- Tray for a motor's electronics, dust-tight, 3,000 a year.
- Datum: its front face on the motor's rear shield; z to the rear.
- Shield: 31.97 mm pilot, 2 mm long; M3 screws at (±26.2, ±16.8), with bonded sealing washers 7.5 mm across and 1 mm thick under their heads; gasket 51 to 57 mm, 1 mm thick, kept at 80 %; wire slot 7.5 × 16 mm, 20.5 mm out at 60°.
- Control board: underside at z 8.2, M3 fixings at (±23, ±8). Its angle chip reads a magnet on the axis.
- Cover: seats at z 6.5, 79 mm bore, gasket 80.6 to 84.8 mm, M3 screws on a 90 mm circle at 45°. Two 4 mm ribs in its bore, at (±33.9, −22), let it on one way only.
- Two 6 mm leads leave forward at (±8.5, −35). A block 43 mm wide closes their outer halves from −y; M3 screws at x ±18 and 2 mm dowels at x ±14.4, all at z 2.9. Their seal needs 8 mm chambers from z 1.3.
- Earth strap: M3 at (−27, −25.5), from the front.
- Room: 110 mm across.

Posts, lip and pocket make this a die casting in A380. Milling then trues both faces, the lip and the post tops, and cuts the pilot's bore, the gasket's seat and the notch for the block, where accuracy matters.

The outline is a 96 mm disc with flats 89 mm apart, just enough for the cover's screws outside their gasket. The floor is 3 mm thick. Four cast posts rise to 8.2 mm and set the board's height, and so the chip's distance from the magnet. A lip of 78.6 mm, 3.5 mm high, guides the cover. It ends at y = −19.5, about 0.4 mm clear of the cover's ribs.

Below y = −22 the casting stays solid to the full 6.5 mm, because the block's screws and dowels enter there from the side. The notch is 43.4 mm wide, 0.2 mm of play on each side, and each lead gets half of a 6.2 mm opening with an 8 mm chamber behind it.

The motor gasket lies in a seat 0.8 mm deep, so metal meets metal once it is squeezed by a fifth. The shield's screws pass outside this gasket, so the sealing washers under their heads keep dust out of their holes.

The model, in build123d:

```python
"""Base."""

import math
from build123d import *

ROOT = -0.5
PITCH = {2.5: 0.45, 3: 0.5, 4: 0.7, 5: 0.8, 6: 1, 8: 1.25}
TAP_DRILL = {2.5: 2.05, 3: 2.5, 4: 3.3, 5: 4.2, 6: 5, 8: 6.8}
CLEAR = {2.5: 2.9, 3: 3.4, 4: 4.5, 5: 5.5, 6: 6.6, 8: 9}
POINT, RUN_OUT = 140, 2  # drill point; pitches of drilled hole under a thread
DRAFT, CORE_DRAFT = 1.5, 3  # die castings, outside and in pockets
FITTED = 0.8  # share of its thickness that a squeezed gasket keeps
LOBE_X = 26.2
LOBE_Y = 16.8
BASE_PILOT = 32
WINDOW_W = 7.5
WINDOW_SPAN = 8.5
WINDOW_R = 20.5
WINDOW_ANGLE = 60
BASE_D, BASE_FLATS, BASE_T, COVER_PCD = 96, 89, 6.5, 90
FLOOR_T, POCKET_D, LAND_Y, LIP_D, LIP_L, LIP_END = 3, 74.5, -22, 78.6, 3.5, -19.5
MOTOR_GASKET = (51, 57, 1)
POST_X, POST_Y, POST_D, POST_L, POST_THREAD = 23, 8, 6.5, 8.2, 5.2
EARTH_AT, EARTH_THREAD = (-27, -25.5), 4
CLAMP_W = 43
CLAMP_Y = -35
CLAMP_R = 2
CLAMP_GAP = 0.2
CABLE_X = 8.5
CABLE_HOLE = 6.2
CLAMP_SCREW_X, CLAMP_THREAD, CLAMP_SCREW_Z = 18, 7, 2.9
DOWEL_X = 14.4
DOWEL_D = 2
DOWEL_DEPTH = 3.6
CHAMBER_D = 8
CHAMBER_AT = 1.3
MOTOR_SEAT = FITTED * MOTOR_GASKET[2]


def tan(degrees):
    return math.tan(math.radians(degrees))


def polar(r, degrees):
    return r * math.cos(math.radians(degrees)), r * math.sin(math.radians(degrees))


def circle_of(d, count, start=0):
    return [polar(d / 2, start + 360 * k / count) for k in range(count)]


def corners(x, y):
    return [(x, y), (-x, y), (-x, -y), (x, -y)]


def in_line(pitch, count):
    return [pitch * (k - (count - 1) / 2) for k in range(count)]


LOBE_HOLES = corners(LOBE_X, LOBE_Y)
COVER_HOLES = circle_of(COVER_PCD, 4, 45)
POSTS = corners(POST_X, POST_Y)
WINDOW = Rot(0, 0, WINDOW_ANGLE - 90) * Pos(0, WINDOW_R)
CABLES, CLAMP_SCREWS, DOWELS = (in_line(2 * x, 2) for x in (CABLE_X, CLAMP_SCREW_X, DOWEL_X))
UP = (Align.CENTER, Align.CENTER, Align.MIN)


def eased(points):
    """A closed outline with its corners chamfered or rounded: (r, z, radius of the arc that ends there, + turning left, or 0)."""
    path = []
    for before, (r, z, *size), after in zip(points[-1:] + points[:-1], points, points[1:] + points[:1]):
        if not size:
            path.append((r, z, 0))
            continue
        corner = Vector(r, z)
        back, on = (Vector(*before[:2]) - corner).normalized(), (Vector(*after[:2]) - corner).normalized()
        leg = size[0] if size[0] > 0 else -size[0] / tan(back.get_angle(on) / 2)
        start, end = corner + back * leg, corner + on * leg
        path += [(start.X, start.Y, 0), (end.X, end.Y, math.copysign(min(size[0], 0), on.cross(back).Z))]
    return path


def section(points, plane=Plane.XZ):
    """A sketch through such corners: half of a round piece, unless another plane is named."""
    path = eased(list(points))
    with BuildSketch(plane) as half:
        with BuildLine():
            for (*start, _), (*end, radius) in zip(path[-1:] + path[:-1], path):
                if math.dist(start, end) > 1e-6:
                    RadiusArc(tuple(start), tuple(end), -radius) if radius else Line(tuple(start), tuple(end))
        make_face()
    return half.sketch


def tapped_hole(size, depth):
    """A blind thread with its drilled run-out, from z = 0 down."""
    core, bottom = TAP_DRILL[size] / 2, -depth - RUN_OUT * PITCH[size]
    with BuildPart() as hole:
        revolve(section([(0, 0), (size / 2, 0), (size / 2, -depth), (core, -depth), (core, bottom), (0, bottom - core / tan(POINT / 2))]), Axis.Z)
    return hole.part


def blind_hole(d, depth):
    """A drilled hole with its point, from z = 0 down."""
    with BuildPart() as hole:
        revolve(section([(0, 0), (d / 2, 0), (d / 2, -depth), (0, -depth - d / 2 / tan(POINT / 2))]), Axis.Z)
    return hole.part


def from_rear(points, z):
    return [Location((x, y, z)) for x, y in points]


def from_front(points, z):
    return [Location((x, y, z), (180, 0, 0)) for x, y in points]


def from_below(xs, y):
    return [Location((x, y, CLAMP_SCREW_Z), (90, 0, 0)) for x in xs]


def level_face(part, z):
    return part.faces().filter_by(Plane.XY).filter_by_position(Axis.Z, z - 0.01, z + 0.01)[0]


def window(less=0):
    """The slot for the motor's leads, in the rear shield and the base."""
    with BuildSketch() as slot:
        with Locations(WINDOW):
            SlotCenterToCenter(WINDOW_SPAN, WINDOW_W - 2 * less)
    return slot.sketch


def clamp_seat(less=0):
    """The base's notch for the cable clamp, from the middle of its floor outward."""
    with BuildSketch() as seat:
        with Locations((0, -less)):
            RectangleRounded(CLAMP_W + 2 * (CLAMP_GAP - less), CLAMP_W, CLAMP_R - less, align=(Align.CENTER, Align.MAX))
    return seat.sketch


def squared_disc(d, flats, z0, z1):
    """A die-cast flange, a disc with four flats, full size at z0 and drafted toward z1."""
    less = abs(z1 - z0) * tan(DRAFT)
    with BuildPart() as flange:
        with BuildSketch(Plane.XY.offset(z0)):
            Rectangle(flats, flats)
        extrude(amount=z1 - z0, taper=DRAFT)
        revolve(section([(0, z0), (d / 2, z0), (d / 2 - less, z1), (0, z1)]), Axis.Z, mode=Mode.INTERSECT)
    return flange.part


def base_body(front=0, rear=0):
    """Rim, lip, floor, the land under the leads and four posts; front and rear are the casting's stock on its two faces."""
    face, top, lean = BASE_T + rear, BASE_T + LIP_L, tan(2 * CORE_DRAFT)
    disc = squared_disc(BASE_D, BASE_FLATS, face, -front)
    with BuildPart() as pocket:
        revolve(section([(0, FLOOR_T), (POCKET_D / 2 - (top - FLOOR_T) * tan(CORE_DRAFT), FLOOR_T), (POCKET_D / 2, top), (0, top)]), Axis.Z)
        split(bisect_by=Plane((0, LAND_Y, FLOOR_T), z_dir=(0, 1, lean)))
        fillet(pocket.edges().filter_by(lambda edge: edge.center().Z < top - 0.01), 1)
    with BuildPart() as base:
        add(disc)
        with BuildSketch(Plane.XY.offset(face)):
            Circle(LIP_D / 2 + (rear + (top - face) * tan(CORE_DRAFT) if rear else 0))
            split(bisect_by=Plane((0, LIP_END - rear, 0), z_dir=(0, 1, 0)))
        extrude(amount=top - face, taper=CORE_DRAFT if rear else 0)
        if rear:
            fillet(level_face(base, face).inner_wires()[0].edges().sort_by(SortBy.LENGTH)[-1], -ROOT)
        add(pocket.part, mode=Mode.SUBTRACT)
        with Locations(*from_rear(POSTS, FLOOR_T)):
            Cone(POST_D / 2 + (POST_L - FLOOR_T) * tan(CORE_DRAFT), POST_D / 2 - rear * tan(CORE_DRAFT), POST_L - FLOOR_T + rear, align=UP)
    return base.part


body, post, earth, clamp = base_body(), tapped_hole(3, POST_THREAD), tapped_hole(3, EARTH_THREAD), tapped_hole(3, CLAMP_THREAD)
dowel = blind_hole(DOWEL_D, DOWEL_DEPTH)
with BuildPart() as base:
    add(body)
    Cylinder(MOTOR_GASKET[1] / 2 + 0.2, MOTOR_SEAT, align=UP, mode=Mode.SUBTRACT)
    Hole(BASE_PILOT / 2)
    extrude(window(), FLOOR_T, mode=Mode.SUBTRACT)
    with Locations(*LOBE_HOLES):
        Hole(CLEAR[3] / 2)
    with Locations(*COVER_HOLES):
        Hole(3 / 2)
    with Locations(*from_rear(POSTS, POST_L)):
        add(post, mode=Mode.SUBTRACT)
    with Locations(*from_front([EARTH_AT], 0)):  # for the vehicle's earth strap
        add(earth, mode=Mode.SUBTRACT)
    with BuildSketch():
        with Locations((0, CLAMP_Y)):
            add(clamp_seat())
    extrude(amount=BASE_T, mode=Mode.SUBTRACT)
    with Locations(*from_rear([(x, CLAMP_Y) for x in CABLES], BASE_T)):  # half of each lead's opening
        CounterBoreHole(CABLE_HOLE / 2, CHAMBER_D / 2, BASE_T - CHAMBER_AT)
    with Locations(*from_below(CLAMP_SCREWS, CLAMP_Y)):
        add(clamp, mode=Mode.SUBTRACT)
    with Locations(*from_below(DOWELS, CLAMP_Y)):
        add(dowel, mode=Mode.SUBTRACT)

result = base.part
```
